- The joint between a robot's last reducer and the load sensor under a patient couch.
- Above: an ISO 9409-1-160-6-M10 face, with six M10 on 160 mm, a 100 mm centring bore and a 10 mm pin hole on the 160 mm circle.
- Below: the reducer's turning output, 145 mm across, with eight M8 threads on 124 mm and an 8 mm pin at radius 62 mm. Its face is 15 mm under the ISO face.
- The reducer's fixed case, 164 mm across, surrounds the output and lies 5 mm lower.
- The ISO pin hole and the reducer's pin lie at the same angle.
- The case has a flange 200 mm across, 25 mm under the output's face, with two notches in its edge, opposite each other. With the axis at zero, each lies 90 degrees from the pins. A gauge finds one from a 6 mm hole in the part's rim.
- Loads: 3 kN down, 1,000 N m of tilt, 1,500 N m of twist.
- Quantity: six a year.

Two screw circles have to share 15 mm of height, so the flange is steel: C45, turned from both sides, then drilled, tapped and reamed. It is 200 mm across with a 50 mm hole.

The M8 heads must not stand above the ISO face. They sink 9 mm, which leaves 6 mm under each head. The tilt puts 4 x 1,000 / (8 x 0.124) = 4 kN on the worst M8 screw, and about the same on the worst M10.

The rim reaches 4 mm down round the reducer's output. It centres the flange there, and it makes the M10 threads 19 mm long. It stays 1 mm clear of the fixed case.

The ISO bore is 8 mm deep and the pin hole 10 mm. The reducer's pin gets its own reamed hole, so the couch's angle carries through from the drive. A small hole in the rim seats a gauge.

CAD program (CadQuery, mm):

```python
"""Tool flange. Z points up to the couch; the ISO face is at z = 230, the reducer's output face at z = 215."""

import cadquery as cq

FLANGE = 230
CARRIER, CARRIER_PCD, CARRIER_BOLTS, CARRIER_DOWEL = 145, 124, 8, (62, 0)
SLIP = 0.1  # opens the large seats of bought units, whose spigots are fixed, by what the mill strays
FLANGE_T = 15
ISO_PCD, ISO_BORE, ISO_DEEP, FLANGE_D, FLANGE_BORE = 160, 100, 8, 200, 50  # ISO 9409-1-160-6-M10
LEAD, SEAT_LEAD = 1, 0.5

bottom = FLANGE - FLANGE_T - 4
r_out, r_bore, r_iso, r_carrier = FLANGE_D / 2, FLANGE_BORE / 2, ISO_BORE / 2, (CARRIER + SLIP) / 2

FLANGE_PROFILE = [
    (r_bore, bottom + 4),
    (r_carrier, bottom + 4),
    (r_carrier, bottom + SEAT_LEAD),
    (r_carrier + SEAT_LEAD, bottom),
    (r_out - LEAD, bottom),
    (r_out, bottom + LEAD),
    (r_out, FLANGE - LEAD),
    (r_out - LEAD, FLANGE),
    (r_iso + SEAT_LEAD, FLANGE),
    (r_iso, FLANGE - SEAT_LEAD),
    (r_iso, FLANGE - ISO_DEEP),
    (r_bore, FLANGE - ISO_DEEP),
]

p = cq.Workplane("XZ").polyline(FLANGE_PROFILE).close().revolve(360, (0, 0, 0), (0, 1, 0))

# counterbores and bolt holes
p = (
    p.faces(">Z").workplane(origin=(0, 0, FLANGE))
    .polarArray(CARRIER_PCD / 2, 180 / CARRIER_BOLTS, 360, CARRIER_BOLTS)
    .cboreHole(9, 14, 9)
)

# tool threads
p = p.faces(">Z").workplane(origin=(0, 0, FLANGE)).polarArray(ISO_PCD / 2, 30, 360, 6).hole(10)

# tool dowel hole, reamed 10 deep in a drilled hole
p = p.faces(">Z").workplane(origin=(0, 0, FLANGE)).pushPoints([(ISO_PCD / 2, 0)]).cboreHole(9.8, 10, 10, depth=12)

# carrier dowel hole
p = p.faces(">Z").workplane(origin=(0, 0, FLANGE)).pushPoints([CARRIER_DOWEL]).hole(8)

# gauge seat
p = p.cut(cq.Workplane("XZ", origin=(0, FLANGE_D / 2, FLANGE - 9)).circle(6 / 2).extrude(8))

result = p
```
